Removable covers close the openings in a robot's watertight steel tub. Each cover screw needs a threaded support in the tub's 2 mm top sheet.

- The cover is 3 mm thick and is held by M4 x 10 button-head screws.
- Under it lies a 4 mm closed-cell foam gasket with 8.5 mm holes at the screws. The support must stop the cover 2.5 mm above the sheet, however hard the screw is tightened.
- The sheet has an 8.3 mm hole at each support.
- No water may pass through the thread or around the support: the tub is meant for IP67.
- Covers are opened for service again and again.
- Behind the sheet, 13 mm of depth is free at the tightest supports, where the tail of a motor passes below as it is fitted.
- 4,400 are needed a year.

Two things decide the shape: a hard stop for the cover and a thread that leads nowhere. A small turned piece of S235 gives both, and it welds to the steel sheet from below. At 4,400 a year it should come off the bar in one set-up: turn the neck, drill, tap, part off.

The 8 mm neck is 4.5 mm long. It fills the 2 mm sheet and stands 2.5 mm proud, so the cover lands on metal with the gasket squeezed by 1.5 mm. Below it the body widens to 11 mm. That shoulder sets the height against the sheet's underside and leaves an edge for the tight weld.

The body ends 13 mm below the seat. The M4 thread is 8 mm deep, for the 7 mm of screw that passes the cover, and the drilled hole ends with over 2 mm of solid steel beneath it. A 0.5 mm chamfer leads the neck into sheet and gasket.

The model, in CadQuery:

```python
"""Lid boss. The origin lies in the face that the lid or the control panel seats on."""

import math
import cadquery as cq

PITCH = {2: 0.4, 3: 0.5, 4: 0.7, 5: 0.8, 6: 1, 8: 1.25, 12: 1.75}
LEAD_IN = 0.5
SHEET = 2
GASKET_GAP = 2.5
BOSS_D = 11
BOSS_NECK_D = 8
BOSS_L = 13
BOSS_THREAD = 8
BOSS_DRILL = 10


def turned(*corners):
    """A solid turned about the z axis from a section through corners (x, z)."""
    return cq.Workplane("XZ").polyline(corners).close().revolve(360, (0, 0, 0), (0, 1, 0))


def tapped(d, thread, drill):
    """A blind tapped hole that runs from the origin toward -z."""
    core = (d - PITCH[d]) / 2
    return turned(
        (0, 0),
        (d / 2, 0),
        (d / 2, -thread),
        (core, -thread),
        (core, -drill),
        (0, -drill - core * math.tan(math.radians(20))),
    )


neck, c = -GASKET_GAP - SHEET, LEAD_IN
piece = turned(
    (0, 0),
    (BOSS_NECK_D / 2 - c, 0),
    (BOSS_NECK_D / 2, -c),
    (BOSS_NECK_D / 2, neck),
    (BOSS_D / 2, neck),
    (BOSS_D / 2, -BOSS_L),
    (0, -BOSS_L),
)

result = piece.cut(tapped(4, BOSS_THREAD, BOSS_DRILL))
```
